The outer part of a line trimmer's guard folds up so that the line can reach a wall. Shut, it must hold back what the line throws at 97 m/s.

Datum: middle of the hinge axis; y outward, z up, flap shut.
- The fixed guard's top lies at z −7, its skirt's lower edge at −42.5; it is 178 long.
- Two hinges: M3 screws at x ±62.8, y 9.5, leaves lying on z −7.
- A tongue of the fixed guard reaches y 23.5, 76 wide there and 98 at the hinge line. A thumb screw in it at y 19.5 has a 14.5 head at z −7 and must clamp the flap shut. A boss under the tongue, as wide as the head and with its top at z −10, carries the flap from below.
- Raised 90°, the same M4 screw pins the flap to a boss 47.5 above the axis, with its face at y 7. The flap must then clear two ears of the head at x ±16.5 to ±28.5, whose undersides slope from y −5, z 39 out to y 12, z 64.
- The line turns about y −27 at z −34.5, trimmed to 84.5 radius.
- Not beyond y 70. Wet grass, stones. 100 a year.

The line reaches 84.5 − 27 = 57.5 mm beyond the hinge. The skirt's inner face stands at 59, which leaves 1.5 mm, and with a 3 mm wall the flap ends at 62. Every millimetre more would keep the machine further from the wall.

The flap continues the guard as the outer part of an octagonal pan, with top and skirt 3 mm thick. A 6 mm bevel runs along its outer top edge. With the flap raised, it lets the flap pass under the ears with 0.4 mm to spare; a square edge would run into them.

A notch fits round the tongue with 0.5 mm of gap, both at the tongue's tip and square to its slanting sides. The notch's edge lies at y 24, while the thumb screw's head reaches 26.75, so the head overlaps the flap by 2.75 mm and clamps it without a hole. A 5 mm hole at y 47.5 meets the boss when the flap stands upright.

Along the hinge line the flap's inner edge runs at y 0.5 over the whole length. Printed parts vary by about 0.3 mm, so a gap that shrank to 0.01 mm at the skirt could jam there. So could a notch that was only shifted outward by 0.5 mm, which would leave 0.2 mm at the tongue's sides; each side therefore stands another 0.3 mm away from the tongue.

The top is too thin for inserts, so two 9 mm bosses under the hinge leaves take them.

PA12 is tough rather than brittle under flying grit, and powder printing needs no mould. How it stands up to stones has to be tested.

The model, in CadQuery:

```python
"""Flap, shut, in its place on the mower: X forward, Y to the left, Z up from the ground.

The brief's datum lies at (0, -144, 82.5), and its outward y is -Y here.
"""

import math
import cadquery as cq

HEAD_Y = -110.5
CATCH_Z = 130
GUARD_TOP, GUARD_LOW, GUARD_T, GUARD_X, GUARD_Y, GUARD_FLAT_X, GUARD_FLAT_Y = 75.5, 40, 3, 89, 95.5, 39, 42.5
FLAP_FACET, NOTCH_Y, NOTCH_XS = 6, -167.5, (38, 49)
HINGE_Y = -144
HINGE_Z = 82.5
HINGE_X = 69.5
HINGE_L = 27
HINGE_REACH = 9.5
INSERT = {3: 5, 4: 6, 5: 7}
CLEAR = {3: 3.4, 4: 4.5, 5: 5.5}
SIDES = (-1, 1)


def both_sides(half):
    """An outline that is symmetric about the x axis, from its left half."""
    return [*half, *[(x, -y) for x, y in half[::-1]]]


MOVING_SCREWS = [(end * (HINGE_X - HINGE_L / 4), HINGE_Y - HINGE_REACH) for end in SIDES]


def deck():
    """Guard and flap as one octagonal pan, open below."""
    def solid(wall):
        sketch = (
            cq.Workplane("XY", origin=(0, HEAD_Y, GUARD_LOW))
            .polyline(both_sides([(GUARD_X, GUARD_FLAT_Y), (GUARD_FLAT_X, GUARD_Y), (-GUARD_FLAT_X, GUARD_Y), (-GUARD_X, GUARD_FLAT_Y)]))
            .close()
        )
        if wall:
            sketch = sketch.offset2D(-wall, "intersection")
        pan = (
            sketch.extrude(GUARD_TOP - GUARD_LOW - wall)
            .edges("|Z")
            .filter(lambda e: e.Center().y < HEAD_Y)
            .fillet(4 - wall)
        )
        # the sloping facet along the outer edge
        facet = (
            cq.Workplane("YZ", origin=(0, HEAD_Y - GUARD_Y, GUARD_TOP - FLAP_FACET - wall * math.sqrt(2)))
            .polyline([(-10, -10), (20, 20), (-10, 20)])
            .close()
            .extrude(GUARD_X + 1, both=True)
        )
        return pan.cut(facet)

    return solid(0).cut(solid(GUARD_T))


def flap_cut(gap):
    """All that lies outside the hinge line, but for the guard's tongue."""
    edge = [(-GUARD_X - 1, HINGE_Y), (-NOTCH_XS[1], HINGE_Y), (-NOTCH_XS[0], NOTCH_Y), (NOTCH_XS[0], NOTCH_Y), (NOTCH_XS[1], HINGE_Y), (GUARD_X + 1, HINGE_Y)]
    aside = 0.64 * gap  # gives the tongue's slanting sides the full gap too
    return (
        cq.Workplane("XY")
        .polyline([(x + (aside if x > 0 else -aside), y - gap) for x, y in edge] + [(GUARD_X + 1, HEAD_Y - GUARD_Y - 1), (-GUARD_X - 1, HEAD_Y - GUARD_Y - 1)])
        .close()
        .extrude(GUARD_TOP + 1)
    )


flap = (
    deck()
    .intersect(flap_cut(0.5))
    .faces(">Z")
    .workplane(origin=(0, 0, GUARD_TOP))
    .pushPoints([(0, HINGE_Y - (CATCH_Z - HINGE_Z))])
    .hole(CLEAR[4] + 0.5, GUARD_T)
    .pushPoints(MOVING_SCREWS)
    .circle(9 / 2)
    .extrude(-9)
    .pushPoints(MOVING_SCREWS)
    .hole(3 + 1, INSERT[3] + 2.5)
)

result = flap
```
